Inside a robot's elbow, a motor drives the wrist's tilt through a long tube. The gear at the tube's end is to be designed; 50 are built a year.

Datum: z = 0 is the outer face of bearing B; z runs toward the wrist.
- Motor pinion: module 1.5, 46 teeth, z = −1 to 15, centre distance 99 mm.
- Bearing A, 6810 (50 × 65 × 7), carries the gear from outside, z = 22 to 29. Its housing turns and begins at z = 20.
- Bearing B, 6806 (30 × 42 × 7), sits inside the gear from z = 0 to 7 and supports another shaft.
- The tube has an involute spline, module 1, 33 teeth, with its tip at z = 9. It is pushed in blind from the wrist side.
- Below z = −5 another gear turns.
- Peak 16 N m at 2,600 rpm, in grease.

Two bearings and a spline must share one axis closely, so teeth and hub are one piece of 16MnCr5, turned, broached, hobbed, case-hardened and ground.

The centre distance gives 86 teeth. They are 14 mm wide, from z = 0 to 14, and all of that width meets the pinion. A 54 mm hub joins them to the 50 mm journal. The 2 mm step bears only on the inner ring of bearing A.

Bearing B sits in the gear's rear face, under the teeth, which keeps the whole part 33 mm long. Behind it a 2 mm relief leads into the spline, which runs out through the wrist-side end, so a broach can pass. Its 24 mm length carries 16 / 0.0165 = 970 N round 33 teeth. Play of 0.05 mm on each gap lets the tube slide in by hand.

The model, in FreeCAD:

```python
"""Gear 5. The brief's z = 0, the outer face of bearing B, lies at z = 88 here; z runs the same way."""

import math
import FreeCAD as App
import Part
from FreeCAD import Vector

LEAD_IN = 0.5
BACKLASH = 0.05  # of the module, off each tooth
SPLINE_PLAY = 0.05  # on each gap of a splined hub
RING_FIT = 0.01


def polar(r, angle, z):
    a = math.radians(angle)
    return Vector(r * math.cos(a), r * math.sin(a), z)


def spun(corners):
    """The solid that corners (r, z) sweep about the z axis."""
    points = [Vector(r, 0, z) for r, z in corners]
    section = Part.Face(Part.makePolygon(points + points[:1]))
    return section.revolve(Vector(0, 0, 0), Vector(0, 0, 1), 360)


def flank(module, teeth, backlash):
    """Radius and half angle, in degrees, of an involute tooth at its form circle, pitch circle and tip."""
    pitch = module * teeth / 2
    base, root = pitch * math.cos(math.radians(20)), pitch - 1.25 * module

    def involute(a):
        return math.tan(a) - a

    def half(r):
        return math.degrees((math.pi / 2 - backlash / module) / teeth + involute(math.radians(20)) - involute(math.acos(base / r)))

    return [(r, half(r)) for r in (max(base, root), pitch, pitch + module)]


def spur_teeth(module, teeth, z0, z1):
    """A disc with involute teeth, one of them on the x axis."""
    form, pitch, tip = flank(module, teeth, BACKLASH * module)
    edges = []
    for k in range(teeth):
        mid = 360 * k / teeth
        a, b, c = [polar(r, mid - half, z0) for r, half in (form, pitch, tip)]
        d, e, f = [polar(r, mid + half, z0) for r, half in (tip, pitch, form)]
        following = polar(form[0], 360 * (k + 1) / teeth - form[1], z0)
        edges += [
            Part.Arc(a, b, c).toShape(),
            Part.LineSegment(c, d).toShape(),
            Part.Arc(d, e, f).toShape(),
            Part.LineSegment(f, following).toShape(),
        ]
    return Part.Face(Part.Wire(edges)).extrude(Vector(0, 0, z1 - z0))


def hub_bore(module, teeth):
    return module * (teeth - 1.5)


def spline_broach(module, teeth, z0, z1):
    """A hub's broached profile, with play on flanks and tips."""
    form, pitch, tip = flank(module, teeth, -SPLINE_PLAY)
    inner = hub_bore(module, teeth) / 2 - 0.1
    side = [(inner, form[1]), pitch, (tip[0] + 0.15, tip[1])]
    tooth = [(r, -a) for r, a in side] + side[::-1]
    points = [polar(r, 360 * k / teeth + a, z0) for k in range(teeth) for r, a in tooth]
    return Part.Face(Part.makePolygon(points + points[:1])).extrude(Vector(0, 0, z1 - z0))


BEARINGS = {6806: (30, 42, 7), 6810: (50, 65, 7)}  # bore, outside, width

GEAR_4 = (1.5, 86)  # module, teeth
GEAR_5_Z = (88, 102)
GEAR_5_BEARING, GEAR_6_BEARING, GEAR_5_END = 110, GEAR_5_Z[0], 121
SPLINE_5 = (1, 33)  # module, teeth
SPLINE_5_Z = (GEAR_6_BEARING + 9, GEAR_5_END)

shoulder = 54 / 2
journal = (BEARINGS[6810][0] + RING_FIT) / 2
hub = spun([
    (0, GEAR_5_Z[1]),
    (shoulder, GEAR_5_Z[1]),
    (shoulder, GEAR_5_BEARING - LEAD_IN),
    (shoulder - LEAD_IN, GEAR_5_BEARING),
    (journal, GEAR_5_BEARING),
    (journal, GEAR_5_END - LEAD_IN),
    (journal - LEAD_IN, GEAR_5_END),
    (0, GEAR_5_END),
])

seat = (BEARINGS[6806][1] - RING_FIT) / 2
seat_end = GEAR_6_BEARING + BEARINGS[6806][2]
relief = 39 / 2
spline_bore = hub_bore(*SPLINE_5) / 2
bore = spun([
    (0, GEAR_6_BEARING),
    (seat + LEAD_IN, GEAR_6_BEARING),
    (seat, GEAR_6_BEARING + LEAD_IN),
    (seat, seat_end),
    (relief + LEAD_IN, seat_end),
    (relief, seat_end + LEAD_IN),
    (relief, SPLINE_5_Z[0]),
    (spline_bore + LEAD_IN, SPLINE_5_Z[0]),
    (spline_bore, SPLINE_5_Z[0] + LEAD_IN),
    (spline_bore, GEAR_5_END - LEAD_IN),
    (spline_bore + LEAD_IN, GEAR_5_END),
    (0, GEAR_5_END),
])

gear = spur_teeth(*GEAR_4, *GEAR_5_Z).fuse(hub).removeSplitter()
gear = gear.cut(bore).cut(spline_broach(*SPLINE_5, *SPLINE_5_Z))

result = gear.removeSplitter()
Part.show(result)
```
